The part forms the top and the rear wall of a removable cover over air valves on a robot's forearm. The cover's other three walls are flat sheets joined to it for good.

Interfaces, from the elbow axis on the forearm's roof, x forwards:
1. Side walls: inner faces at y ±38.5, reaching from x 88 to 183 and 97 mm high, with a rounded upper rear corner.
2. Front wall: outer face at x 183, 95.5 mm high; it ends under the top.
3. Floor plate: rear edge at x 89.6, with M3 threads at y ±33, 3.6 mm up.
4. Four air outlets with 10 mm threads and 12 mm nuts stand on top, at x 154 and 170, y ±15. Tubes are pushed in by hand.
5. An exhaust silencer, 10 mm thread and 14 mm collar, sits in the rear wall at y 25, 86 mm up.
6. The robot's motors run on 220 V. The cover is earthed by its screws in the floor plate.

The robot works indoors. The cover is in full view. 200 a year.

One strip of 1.52 mm 5052-H32, laser-cut and bent once, makes both faces. The bend replaces a weld along the upper rear edge, which is in full view. This alloy bends well to the 1.6 mm inside radius and takes the welds of the other walls.

The strip is 77 mm wide and fits between the side walls, so each seam lies on an outer corner where it can be ground flush. The top runs forward to x = 183 and covers the front wall's upper edge.

All holes are cut flat, before bending. The silencer's hole ends 2.7 mm below the start of the bend, a little less than the usual two sheet thicknesses (3.0 mm), so the bend may draw its upper edge out slightly. That only widens the hole, and the collar covers it: it reaches 1.8 mm past the hole's edge and ends 0.9 mm below the bend. The outlets' holes are 10.3 mm. At 16 mm pitch their nuts, 13.9 mm over the corners, clear each other by 2 mm.

The two screw holes at the foot are 3.8 mm for M3, which takes up the scatter of the bend. Powder coating follows the welding, with the seats of the screw heads masked, because the screws earth the cover.

The part in CadQuery (millimetres):

```python
"""Valve box hood."""

import cadquery as cq


def grid(us, vs):
    return [(u, v) for u in us for v in vs]


def pair(half, about=0):
    return about - half, about + half


SHEET = 1.52
BEND_R = 1.6
COVER_HOLE = 3.8
BOX_X = (88, 183)
BOX_W = 80
BOX_H = 97
BOX_REAR_SCREWS = grid(pair(33), [3.6])
BOX_PORTS, PORT_THREAD, SILENCER_AT = grid((154, 170), pair(15)), 10, (25, 86)

(rear, front), r = BOX_X, BEND_R + SHEET
section = [(rear, 0), (rear, BOX_H), (front, BOX_H), (front, BOX_H - SHEET), (rear + SHEET, BOX_H - SHEET), (rear + SHEET, 0)]
top_face = cq.Workplane("XY", origin=(0, 0, BOX_H))
rear_face = cq.Workplane("YZ", origin=(rear, 0, 0))

hood = (
    cq.Workplane("XZ")
    .polyline(section)
    .close()
    .extrude(BOX_W / 2 - SHEET, both=True)
    .edges(cq.selectors.NearestToPointSelector((rear, 0, BOX_H)))
    .fillet(r)
    .edges(cq.selectors.NearestToPointSelector((rear + SHEET, 0, BOX_H - SHEET)))
    .fillet(BEND_R)
)
hood = hood.cut(top_face.pushPoints(BOX_PORTS).circle((PORT_THREAD + 0.3) / 2).extrude(-SHEET))
hood = hood.cut(rear_face.pushPoints([SILENCER_AT]).circle((PORT_THREAD + 0.3) / 2).extrude(SHEET))
hood = hood.cut(rear_face.pushPoints(BOX_REAR_SCREWS).circle(COVER_HOLE / 2).extrude(SHEET))

result = hood
```
